This base holds the fixed half of an optical encoder on a servo motor's hot rear bracket, up to 100 °C, 20,000 a year. From the bracket's rear face and the shaft's axis, it centres without play in a 24 mm bore, 3 mm deep, is held by M3 screws at x ±31.5, y 0, turns 4° each way for timing, and stays below y 25, where a wire duct opens. It carries a board at height 16.5 on four 2.9 mm tapping screws at 24.5 mm radius on the diagonals, located by 2.05 mm wide openings at x ±23, and a lamp (rim 5.4 mm, legs 2.54 mm apart) at y -14.5, height 5.5; a 10.4 mm shaft, a 20 mm hub flange from height 10.5 and a 33 mm disc from height 13 turn between them.

Lamp and board must keep their places relative to each other when hot, so one moulding holds both. PPS-GF40 stays stiff and stable at 100 °C.

- A 23.8 mm spigot with six ribs enters the 24 mm bore. The ribs stand 0.04 mm too far out on each side and crush, which centres the base without play.
- The M3 screws pass curved slots that allow 4° each way.
- Four pillars, 5.8 mm across at the top, carry the board and stay outside the disc. Their 2.5 mm pilot holes are wide for a 2.9 mm screw, because this plastic is brittle and would split.
- Two 2 mm pegs locate the board. Their shoulders stop 0.3 mm short, so it rests on the pillars alone.
- The lamp sits in an 8.4 mm tower, slotted on its outer side for the legs.
- The plate is 2.5 mm thick and cut off at y 22.5, clear of the duct.
- Every opening lies along the one pull, so the mould needs no slides; pillars and tower have 1° draft.

CAD program (FreeCAD, mm):

```python
"""Encoder base."""

import math
import FreeCAD as App
import Part
from FreeCAD import Vector

DRAFT = 1
ROOT_R = 0.6  # where pillars and pegs meet the plate
LEAD_IN = 0.5
ENCODER_PILOT_D = 24
M3_CLEAR = 3.4
BASE_D, BASE_T, BASE_BORE, BASE_PLAY, BASE_SPIGOT_H = 57, 2.5, 19, 0.2, 2.5
CRUSH_RIBS, CRUSH_D, CRUSH = 6, 1.2, 0.04  # ribs on the spigot centre it without play
BASE_SCREW_R, BASE_EAR_W, TIMING = 31.5, 9, 4  # slots let it turn 4 degrees each way; the motor's other parts leave 2 degrees at most to take up
PILLAR_R, PILLAR_D, PILLAR_H, PILLAR_PILOT, PILLAR_GRIP = 24.5, 5.8, 16.5, 2.5, 9.5
PEG_X = 23
PEG_D = 2
PEG_H = 2.4
PEG_POST_D = 3.4
TRACK_R = 14.5
LAMP_AT = 5.5
LAMP_RIM = 5.4
LAMP_LEGS = 2.54
TOWER_D, TOWER_H = 8.4, 8.5
BOARD_FLAT = 22.5


def polar(radius, angle):
    return radius * math.cos(math.radians(angle)), radius * math.sin(math.radians(angle))


def slope(depth, angle):
    return depth * math.tan(math.radians(angle))


PILLAR_SPOTS = [polar(PILLAR_R, 45 + 90 * k) for k in range(4)]
PEG_SPOTS = [(PEG_X, 0), (-PEG_X, 0)]


def taper_pin(d, height, draft, at=(0, 0, 0), down=False):
    """A cone that is d across at its base point and narrows by the draft, upward or downward."""
    return Part.makeCone(d / 2, d / 2 - slope(height, draft), height, Vector(*at), Vector(0, 0, -1 if down else 1))


def arc_slot(side):
    """A slot for a screw, curved around the centre of the base."""
    r = M3_CLEAR / 2
    start, end = side - TIMING, side + TIMING

    def point(radius, angle):
        x, y = polar(radius, angle)
        return Vector(x, y, 0)

    outer, inner = BASE_SCREW_R + r, BASE_SCREW_R - r
    arcs = [
        Part.Arc(point(outer, start), point(outer, side), point(outer, end)),
        Part.Arc(point(outer, end), point(BASE_SCREW_R, end) + point(r, end + 90), point(inner, end)),
        Part.Arc(point(inner, end), point(inner, side), point(inner, start)),
        Part.Arc(point(inner, start), point(BASE_SCREW_R, start) + point(r, start - 90), point(outer, start)),
    ]
    return Part.Face(Part.Wire([a.toShape() for a in arcs])).extrude(Vector(0, 0, BASE_T))


def base_pilot_holes():
    return [taper_pin(PILLAR_PILOT + 0.05, PILLAR_GRIP, 0.5, (x, y, PILLAR_H), down=True) for x, y in PILLAR_SPOTS]


def peg_post():
    """Its shoulder stays under the board, which lies on the four pillars."""
    shoulder, tip, r = PILLAR_H - 0.3, PILLAR_H + PEG_H, PEG_D / 2
    points = [(0, 0), (PEG_POST_D / 2 + slope(shoulder, DRAFT), 0), (PEG_POST_D / 2, shoulder), (r, shoulder), (r, tip - LEAD_IN), (r - 0.3, tip), (0, tip), (0, 0)]
    profile = Part.Face(Part.makePolygon([Vector(x, 0, z) for x, z in points]))
    return profile.revolve(Vector(0, 0, 0), Vector(0, 0, 1), 360)


def fillet_roots(shape, spots):
    """Round the edges where what stands on these spots meets the plate."""
    centres = [Vector(x, y, BASE_T) for x, y in spots]
    edges = [e for e in shape.Edges if any(e.CenterOfMass.distanceToPoint(c) < 0.01 for c in centres)]
    return shape.makeFillet(ROOT_R, edges)


# plate
ear_l, ear_w = 2 * BASE_SCREW_R + BASE_EAR_W, BASE_EAR_W + 2 * slope(BASE_SCREW_R, TIMING)
ears = Part.makeBox(ear_l, ear_w, BASE_T, Vector(-ear_l / 2, -ear_w / 2, 0))
ears = ears.makeFillet(BASE_EAR_W / 2, [e for e in ears.Edges if e.BoundBox.ZLength > BASE_T / 2])
base = Part.makeCylinder(BASE_D / 2, BASE_T).fuse(ears).removeSplitter()
base = base.cut(Part.makeBox(BASE_D, BASE_D, BASE_T + 2, Vector(-BASE_D / 2, BOARD_FLAT, -1)))  # clear of the duct
for side in (0, 180):
    base = base.cut(arc_slot(side))

# spigot and bore
spigot = [taper_pin(ENCODER_PILOT_D - BASE_PLAY, BASE_SPIGOT_H, 0.5, down=True)]
for k in range(CRUSH_RIBS):
    x, y = polar((ENCODER_PILOT_D - CRUSH_D) / 2 + CRUSH, k * 360 / CRUSH_RIBS)
    spigot.append(taper_pin(CRUSH_D, BASE_SPIGOT_H, DRAFT, (x, y, 0), down=True))
base = base.multiFuse(spigot).removeSplitter()
base = base.cut(taper_pin(BASE_BORE, BASE_T, -DRAFT))
base = base.cut(taper_pin(BASE_BORE, BASE_SPIGOT_H, -DRAFT, down=True))

# pillars
base = base.multiFuse([taper_pin(PILLAR_D + 2 * slope(PILLAR_H, DRAFT), PILLAR_H, DRAFT, (x, y, 0)) for x, y in PILLAR_SPOTS]).removeSplitter()
base = fillet_roots(base, PILLAR_SPOTS)
for x, y in PILLAR_SPOTS:
    base = base.cut(taper_pin(PILLAR_D - 2.4, PILLAR_H - PILLAR_GRIP - 1.5, DRAFT, (x, y, 0)))
for hole in base_pilot_holes():
    base = base.cut(hole)

# pegs
base = base.multiFuse([peg_post().translated(Vector(x, y, 0)) for x, y in PEG_SPOTS]).removeSplitter()
base = fillet_roots(base, PEG_SPOTS)

# tower
base = base.fuse(taper_pin(TOWER_D + 2 * slope(TOWER_H, DRAFT), TOWER_H, DRAFT, (0, -TRACK_R, 0))).removeSplitter()  # holds the lamp
base = base.cut(taper_pin(LAMP_RIM + 0.1, TOWER_H, -0.5, (0, -TRACK_R, LAMP_AT)))

# for the lamp's legs: round at the lamp, open at the tower's outer side
low = (LAMP_LEGS + 1.2) / 2
high = low + slope(TOWER_H, DRAFT)
top = BASE_T + TOWER_H
legs_end = Part.makeCone(low, high, TOWER_H, Vector(0, -TRACK_R, BASE_T), Vector(0, 0, 1), 180)
corners = [(-low, BASE_T), (-high, top), (high, top), (low, BASE_T), (-low, BASE_T)]
legs = Part.Face(Part.makePolygon([Vector(x, -TRACK_R - TOWER_D, z) for x, z in corners])).extrude(Vector(0, TOWER_D, 0))
base = base.cut(legs.fuse(legs_end).removeSplitter())

result = base.removeSplitter()
Part.show(result)
```
